- Top half of a toy biplane's fuselage, with a cockpit and the horizontal tail; 100,000 a year.
- Datum: x left, y aft, z up from the seam. The hull runs from y −46 to 82 and is 27 wide at the wing.
- Lower shell: seam at z 0, stepping down to −6.5 between y 22 and 36. Screws, 1.4 x 6, come up at (±6.9, −37.6, −3) and (0, 57, −4.5).
- Wing frame, clamped at the seam: rails 3.6 wide at y ±16.7, arm 4.8 at y 0, tops z 1.7.
- Upper wing's underside: z 13.5.
- Fin, 3 thick: foot z −5.3 from y 64.4; two hooks, 1.8 thick and 8 across, at y 71, with their catching faces at z −7.55.
- Nose lamp, 3 mm, on z 0; its flange backs at y −41.7.
- Switch, top z −8.5 at y −37.7, needs holding down.

This is a thin cover that must also hold a tail and trap loose parts, so it is one ABS injection moulding with a 0.9 mm skin and a crown at z 13.3, just under the wing.

Three bosses, 3.2 mm across with 1.1 mm pilot holes, take the screws from below, so none shows on top. Notches at the seam close over the frame's rails and arm. Two ribs reach down to the switch and another stands behind the lamp's flange, which saves fasteners for both.

The tailplane is two open loops, 2.5 mm thick at the root and thinner at the tips. A spar at y 70 and a solid tail end tie the loops together through the hull, since the skin alone would flex where they enter. A keel below the seam holds the slot in which the fin's hooks catch.

CAD program (CadQuery, mm):

```python
"""Upper shell."""

import math
import cadquery as cq

WALL, SKIN, RIB_T = 1.0, 0.9, 1.05
DRAFT = 1.0
PLAY = 0.1
SIDES = (1, -1)  # left, right
NOSE_Y, CHIN_Y, TAIL_Y = -46.4, -41, 82
HALF_WIDTH = [(NOSE_Y, 2.4), (-45.8, 3.9), (-44.5, 6.1), (-42.7, 8), (CHIN_Y, 9.3), (-37.5, 11.1), (-33.5, 12.4), (-28, 13.2), (-20, 13.5),
              (0, 13.6), (18, 13.6), (25, 13.3), (31, 12.6), (45, 10.5), (60, 8.1), (73, 6.4), (77, 5.8), (80, 4.6), (TAIL_Y, 2.9)]
CROWN = [(NOSE_Y, 2.4), (-45.8, 3.6), (-44.5, 5.3), (-42.7, 6.9), (CHIN_Y, 8.1), (-37.5, 10.2), (-33.5, 11.7), (-28, 12.9), (-20, 13.3),
         (0, 13.2), (10, 12.7), (18, 11.8), (31, 9.4), (45, 6.4), (60, 3.3), (73, 0.1), (77, -1.1), (80, -2.5), (TAIL_Y, -4.1)]
SIDE_DRAFT = 2.5
SEAM_DROP, SEAM_FROM, SEAM_TO, SEAM_R = 6.5, 22, 36, 12  # the seam steps down behind the wings
SEAM_OVER = 0.8  # each hull runs past the seam and is trimmed there
COCKPIT_Y, COCKPIT_LENGTH, COCKPIT_WIDTH, COCKPIT_FLOOR = 31, 12, 14, 7.3
HEADREST = [(28.5, 7, 4, 13.4), (50, 4, 0, 4.7)]  # y, half width, foot, top
LAMP_D = 3
LAMP_FLANGE_D = 3.8
LAMP_FLANGE_T = 1
LAMP_LENGTH = 5.2
BEZEL_D, BEZEL_H = 4.7, 0.4
LAMP_Y, LAMP_PLAY = NOSE_Y - BEZEL_H + LAMP_LENGTH - 0.1, 0.15
PILOT_D = 1.1
BOSS_D = 3.2
LONG_SCREW = 6
NOSE_SCREW_X, NOSE_SCREW_Y, NOSE_SCREW_Z = 6.9, -37.6, -3  # z: the height at which boss and well meet
NOSE_SCREWS = [(side * NOSE_SCREW_X, NOSE_SCREW_Y, NOSE_SCREW_Z) for side in SIDES]
TAIL_SCREWS = [(0, 57, -4.5)]
SHELL_SCREWS = NOSE_SCREWS + TAIL_SCREWS
CHORD = 37
RAIL = 3.6
WING_FLAT = 16
LOWER_TOP = 1.7
LOWER_DEPTH = 3.2
RAIL_Y = (CHORD - RAIL) / 2
ARM_W = 4.8
TAILPLANE = [(2, 66), (6.1, 66), (6.1, 67.8), (28, 68.4), (34.8, 90.2), (5.9, 89.6), (4.1, 81.2), (2, 81.2), (2, 74), (5.5, 71.6), (8.4, 86.6), (31, 87.2), (25.8, 71.3), (2, 70.8)]
TAILPLANE_RADII = (0, 0, 1.5, 3.5, 3, 4, 1.2, 0, 0, 0, 1.4, 0.6, 0.8, 0)
TAILPLANE_FLAT, TAILPLANE_ROOT_T = 8, 2.5
TAILPLANE_OVER, TAILPLANE_UNDER = 3.4, 4.7  # dihedral of its two faces: it thins toward the tips
SPAR_Y, SPAR_W, SPAR_H, TAIL_BLOCK_Y, TAIL_KEEL_END = 70, 2.4, 3.2, 76, 79.5  # they tie the tailplane's halves together
FIN_T, FIN_FRONT, FIN_FOOT = 3, 64.4, -5.3
TENON_Y, TENON_L, TENON_T, MORTISE_H, FIN_WALL = 71, 8, 1.8, 2, 1.3
SWITCH_Y = -37.7
SWITCH_Z = -12
SWITCH_SIZE = (8.5, 3.7, 3.5)
SWITCH_RIB_X = 3.6
SWITCH_RIB_T = 1.2
SWITCH_RIB_L = 2.6


def slope(degrees):
    return math.tan(math.radians(degrees))


def on_line(line, y):
    """The size at y on a smooth curve through the (y, size) pairs, which never overshoots them."""
    y = min(max(y, line[0][0]), line[-1][0])
    rates = [(b[1] - a[1]) / (b[0] - a[0]) for a, b in zip(line, line[1:])]
    slopes = [rates[0], *(2 * p * q / (p + q) if p * q > 0 else 0 for p, q in zip(rates, rates[1:])), rates[-1]]
    k = max(i for i in range(len(rates)) if line[i][0] <= y)
    (y0, a), (y1, b) = line[k : k + 2]
    t = (y - y0) / (y1 - y0)
    return (1 + 2 * t) * (1 - t) ** 2 * a + t * t * (3 - 2 * t) * b + (y1 - y0) * t * (1 - t) * ((1 - t) * slopes[k] - t * slopes[k + 1])


def inside(line, y, wall):
    """The same curve, one wall further in."""
    return min(on_line(line, y + wall * math.sin(a)) - wall * math.cos(a) for a in (math.radians(d) for d in range(-80, 81, 2)))


def seam_z(y):
    return -SEAM_DROP * min(max((y - SEAM_FROM) / (SEAM_TO - SEAM_FROM), 0), 1)


def stations(first, last, count):
    """Places for a loft's sections, closer toward both ends."""
    return [first + (last - first) * (0.04 * k / count + 0.48 * (1 - math.cos(math.pi * k / count))) for k in range(count + 1)]


def arch(y, half, base, top):
    """Half an ellipse across the fuselage at y, from base to top, whose feet lean in by the draft."""
    shoulder, high = half - min(2 * slope(SIDE_DRAFT) * abs(top - base), 0.15 * half), 2 * top - base
    poles = [(half, base), (shoulder, high), (-shoulder, high), (-half, base)]
    bow = cq.Edge.makeBezier([cq.Vector(x, y, z) for x, z in poles])
    curve = bow._geomAdaptor().Bezier()
    for pole in (2, 3):
        curve.SetWeight(pole, 1 / 3)
    foot = cq.Edge.makeLine(cq.Vector(-half, y, base), cq.Vector(half, y, base))
    return cq.Wire.assembleEdges([bow, foot])


def upper_hull(wall=0.0):
    """The fuselage above the seam; with a wall, the room in it."""
    sections = [arch(y, inside(HALF_WIDTH, y, wall), seam_z(y) - SEAM_OVER - wall, inside(CROWN, y, 1.1 * wall))
                for y in stations(NOSE_Y + wall, TAIL_Y - wall, 40)]
    return cq.Workplane(obj=cq.Solid.makeLoft(sections))


def below_seam(reach=200):
    return (
        cq.Workplane("YZ", origin=(-reach, 0, 0))
        .polyline([(-reach, 0), (-reach, -reach), (reach, -reach), (reach, -SEAM_DROP), (SEAM_TO, -SEAM_DROP), (SEAM_FROM, 0)])
        .close()
        .extrude(2 * reach)
        .edges("|X")
        .filter(lambda e: abs(e.Center().y) < reach - 1)
        .fillet(SEAM_R)
    )


def block(x, y, z, width, length, height, draft=0.0):
    """A block on the level z that narrows by the draft as it rises, or as it hangs if the height is negative."""
    foot = cq.Workplane(origin=(x, y, z)).rect(width, length)
    if not draft:
        return foot.extrude(height)
    narrowing = 2 * abs(height) * slope(draft)
    return foot.workplane(offset=height).rect(width - narrowing, length - narrowing).loft(ruled=True)


def rounded_outline(plane, corners, radii):
    """A closed outline on the workplane; its first corner stays sharp."""
    points = [cq.Vector(*corner) for corner in corners]
    outline = plane.moveTo(*corners[0])
    for before, corner, after, radius in zip(points, points[1:], points[2:] + points[:1], radii[1:]):
        if not radius:
            outline = outline.lineTo(corner.x, corner.y)
            continue
        back, ahead = (before - corner).normalized(), (after - corner).normalized()
        half = back.getAngle(ahead) / 2
        start = corner + back * (radius / math.tan(half))
        middle = corner + (back + ahead).normalized() * (radius / math.sin(half) - radius)
        end = corner + ahead * (radius / math.tan(half))
        outline = outline.lineTo(start.x, start.y).threePointArc((middle.x, middle.y), (end.x, end.y))
    return outline.close()


def vee(top, depth, flat, angle, reach=100):
    """A slab that is level in the middle and rises toward both tips."""
    lift = (reach - flat) * slope(angle)
    line = [(-reach, lift), (-flat, 0), (flat, 0), (reach, lift)]
    corners = [(x, top - depth + z) for x, z in line] + [(x, top + z) for x, z in reversed(line)]
    return rounded_outline(cq.Workplane("XZ", origin=(0, reach, 0)), corners, [0, 40, 40, 0] * 2).extrude(2 * reach)


def rim(faces):
    """The edges at which these faces end."""
    edges = [e for f in faces for e in f.Edges()]
    return [e for e in edges if sum(e.isSame(other) for other in edges) == 1]


def cockpit(wall=0.0):
    """The scoop behind the wing: cut straight across and open at both sides, it deepens toward its steep back wall."""
    front = COCKPIT_Y - COCKPIT_LENGTH
    scoop = (
        cq.Workplane("YZ", origin=(-COCKPIT_WIDTH, 0, 0))
        .moveTo(front - 2, 13.8)
        .threePointArc((front + 4.5, COCKPIT_FLOOR + 1.2), (COCKPIT_Y - 0.8, COCKPIT_FLOOR))
        .lineTo(COCKPIT_Y + 0.6, 18)
        .lineTo(front - 2, 18)
        .close()
        .extrude(2 * COCKPIT_WIDTH)
        .edges("<Z")
        .fillet(1.2)
    )
    if wall:
        scoop = scoop.faces("<X").wires().toPending().offset2D(wall).extrude(2 * COCKPIT_WIDTH, combine=False)
    return scoop


def headrest(wall=0.0):
    """The fairing that rises behind the cockpit."""
    return cq.Workplane(obj=cq.Solid.makeLoft([arch(y, half - wall, foot - wall, top - 1.1 * wall) for y, half, foot, top in HEADREST]))


def tailplane():
    loops = (
        rounded_outline(cq.Workplane(origin=(0, 0, -SEAM_DROP - 1)), TAILPLANE, TAILPLANE_RADII)
        .extrude(2 * TAILPLANE_ROOT_T)
        .intersect(vee(TAILPLANE_ROOT_T + PLAY - SEAM_DROP, 10, TAILPLANE_FLAT, TAILPLANE_OVER))
    )
    top = loops.faces().filter(lambda f: f.normalAt().z > 0.9).vals()
    return (
        loops.newObject(rim(top))
        .fillet(0.5)
        .cut(vee(PLAY - SEAM_DROP, 10, TAILPLANE_FLAT, TAILPLANE_UNDER))
        .mirror("YZ", union=True)
    )


def frame_notches():
    """Room in both shells for the two rails and the arms that they clamp."""
    return [block(0, y, LOWER_TOP - LOWER_DEPTH, 2 * WING_FLAT, width + 2 * PLAY, LOWER_DEPTH) for y, width in ((-RAIL_Y, RAIL), (0, ARM_W), (RAIL_Y, RAIL))]


def lamp_hole():
    return cq.Workplane("XZ", origin=(0, NOSE_Y - 1, 0)).circle(LAMP_D / 2 + PLAY).extrude(-(LAMP_Y - LAMP_FLANGE_T - NOSE_Y + 1))


def bezel():
    """The raised ring round the lamp."""
    return cq.Workplane("XZ", origin=(0, NOSE_Y + 0.3, 0)).circle(BEZEL_D / 2).extrude(BEZEL_H + 0.3).edges("<Y").chamfer(0.2)


def fin_groove():
    return block(0, (FIN_FRONT + TAIL_Y + 4) / 2 - PLAY, FIN_FOOT, FIN_T + 1.5 * PLAY, TAIL_Y + 4 - FIN_FRONT, 12, -0.5)


def mortise():
    return block(0, TENON_Y, FIN_FOOT, TENON_T + 2 * PLAY, TENON_L + PLAY, -MORTISE_H)


def shell_boss(x, y, z):
    return cq.Workplane(obj=cq.Solid.makeCone(BOSS_D / 2, BOSS_D / 2 + 16 * slope(0.5), 16, cq.Vector(x, y, z)))


def switch_rib(side):
    """Reaches down into the chin and holds the switch on its seat."""
    return block(side * SWITCH_RIB_X, SWITCH_Y, SWITCH_Z + SWITCH_SIZE[2], SWITCH_RIB_T, SWITCH_RIB_L, 22, -0.5)


room = upper_hull(SKIN).union(headrest(WALL))
# Rib behind the lamp's flange, walls round the fin's foot, and screw bosses
lamp_rib = block(0, LAMP_Y + RIB_T / 2 + LAMP_PLAY, 0.6, LAMP_FLANGE_D, RIB_T, 12, -0.5)
fin_walls = block(0, (FIN_FRONT + TAIL_Y) / 2, -SEAM_DROP - 3, FIN_T + 2 * FIN_WALL + 2 * PLAY, TAIL_Y - FIN_FRONT + 2 * FIN_WALL + 2 * PLAY, 14, -0.5)
for part in (cockpit(WALL), lamp_rib, fin_walls, *[shell_boss(*screw) for screw in SHELL_SCREWS]):
    room = room.cut(part)
# A web ties each nose boss to the skin and to a rib over the switch
for side in SIDES:
    room = room.cut(block(side * (SWITCH_RIB_X + 5), NOSE_SCREW_Y, -2, 10, RIB_T, 14, -0.5))
    room = room.cut(switch_rib(side))
# A spar runs from one of the tailplane's front bars to the other, and the tail is solid where its rear bars enter
room = room.cut(block(0, SPAR_Y, -SEAM_DROP, 20, SPAR_W, 11, -DRAFT))
room = room.cut(block(0, TAIL_BLOCK_Y + 5, -SEAM_DROP - 3, 20, 10, 14, -DRAFT))

below = below_seam()
shell = upper_hull().union(headrest()).union(tailplane()).union(bezel()).cut(room).cut(below)
for part in (cockpit(), fin_groove(), lamp_hole(), *frame_notches()):
    shell = shell.cut(part)
# The nose bosses, the switch's ribs and a keel with the fin's mortise reach down past the seam
for part in (*[shell_boss(*screw) for screw in NOSE_SCREWS], *map(switch_rib, SIDES)):
    shell = shell.union(part.intersect(below))
keel_front, keel_z = TENON_Y - TENON_L / 2 - WALL, FIN_FOOT - MORTISE_H
shell = shell.union(block(0, (keel_front + TAIL_KEEL_END) / 2, -SEAM_DROP, FIN_T + 2 * WALL, TAIL_KEEL_END - keel_front, keel_z + SEAM_DROP, DRAFT))
shell = shell.cut(mortise())
# The spar crosses the mortise between the fin's hooks
shell = shell.union(block(0, SPAR_Y, -SEAM_DROP, FIN_T + WALL, SPAR_W, SPAR_H, DRAFT))
for x, y, z in SHELL_SCREWS:
    depth = min(on_line(CROWN, y) - 1.4 * WALL - z, LONG_SCREW)
    shell = shell.cut(cq.Workplane(origin=(x, y, z)).circle(PILOT_D / 2).extrude(depth))

result = shell
```
